Refrigerant boils in this part and cools the liquid in a stainless tank. With the bath at 20 °C it must take up 173 W: 150 W of load and 23 W from the pump.

Origin: middle of the tank's rear wall, inside, at rim height; x right seen from the rear, y forward, z up, mm.
- Tank: x = ±73, y = 0 to 300, floor z = −160, floor edges rounded to 15.
- Pump, heater and sensors are lowered in from above and fill x = ±56, y = 24 to 134.
- Samples need everything beyond y = 164.
- Both ends leave through 8.2 holes in the rear wall at x = ±16, z = −11, sealed for good, and stop at y = −27. Copper lines of 6.35 outside are brazed 8 deep into them; the feed is at x = +16.

The bath holds water, glycol or silicone oil at −20 to 200 °C; R134a inside reaches 10 bar. Make 1,500 yearly.

The free space is a narrow ring round the pump group, inside the tank's walls and behind the samples, so the tube winds round that group in five rectangular turns of 128 × 124 mm. They hold 2.4 m of tube, or π × 0.008 × 2.4 = 0.06 m², and pass 173 / 0.06 = 2,900 W/m².

I use 304 tube, because it stands the liquids and can be welded to the tank. It is 8 × 0.75 mm. The 6.5 mm bore takes the copper lines, and 10 bar gives only 1 × 6.5 / 1.5 = 4.3 MPa.

The turns lie 5 mm from the side walls and 11 mm above the floor. Bends of 16 mm radius, two diameters, suit a CNC bender.

The feed goes down at the front corner and the refrigerant then rises turn by turn. That down-pipe stands 6 mm ahead of the turns and clears their rounded corners by 3 mm, and by about 1.5 mm at its lower bend. In line with them, the centres would be 6.6 mm apart and the 8 mm tubes would clash.

CAD program (CadQuery, mm):

```python
"""Evaporator.

The solid's origin is the centre of the feed end's mouth, at (16, -27, -11) from the brief's origin.
The places below count from a point 135 ahead of the brief's origin and 413 below it; the axes point the same way.
"""

import cadquery as cq

COIL_D = 8
COIL_WALL = 0.75
STUB_X, STUB_Y, STUB_Z = 16, -162, 402  # the evaporator's ends, welded through the tank's wall
EVAP_X, EVAP_REAR, EVAP_FRONT, EVAP_Z, EVAP_PITCH, EVAP_TURNS, EVAP_R = 64, -118, 6, 268, 14, 5, 16


def wound(turn, pitch, count):
    """Corners of a coil: those of one turn, repeated, advancing by the vector pitch each turn."""
    return [(cq.Vector(turn[k % 4]) + cq.Vector(pitch) * (k / 4)).toTuple() for k in range(count)]


EVAP_COIL = wound([(EVAP_X, EVAP_REAR, EVAP_Z), (-EVAP_X, EVAP_REAR, EVAP_Z), (-EVAP_X, EVAP_FRONT, EVAP_Z), (EVAP_X, EVAP_FRONT, EVAP_Z)], (0, 0, EVAP_PITCH), 4 * EVAP_TURNS + 1)
EVAPORATOR = ([(STUB_X, STUB_Y, STUB_Z), (STUB_X, EVAP_REAR, STUB_Z), (EVAP_X, EVAP_REAR, STUB_Z), (EVAP_X, EVAP_FRONT + 6, STUB_Z), (EVAP_X, EVAP_FRONT + 6, EVAP_Z), *EVAP_COIL,
               (-STUB_X, EVAP_REAR, EVAP_COIL[-1][2]), (-STUB_X, EVAP_REAR, STUB_Z), (-STUB_X, STUB_Y, STUB_Z)], EVAP_R, COIL_D, COIL_WALL)


def tube(path, radius, d, wall):
    """A bent tube that starts at the origin."""
    points = [cq.Vector(p) - cq.Vector(path[0]) for p in path]
    centre = cq.Wire.makePolygon(points).fillet(radius)
    return (
        cq.Workplane(cq.Plane((0, 0, 0), normal=points[1]))
        .circle(d / 2)
        .circle(d / 2 - wall)
        .sweep(centre, transition="transformed")
    )


result = tube(*EVAPORATOR)
```
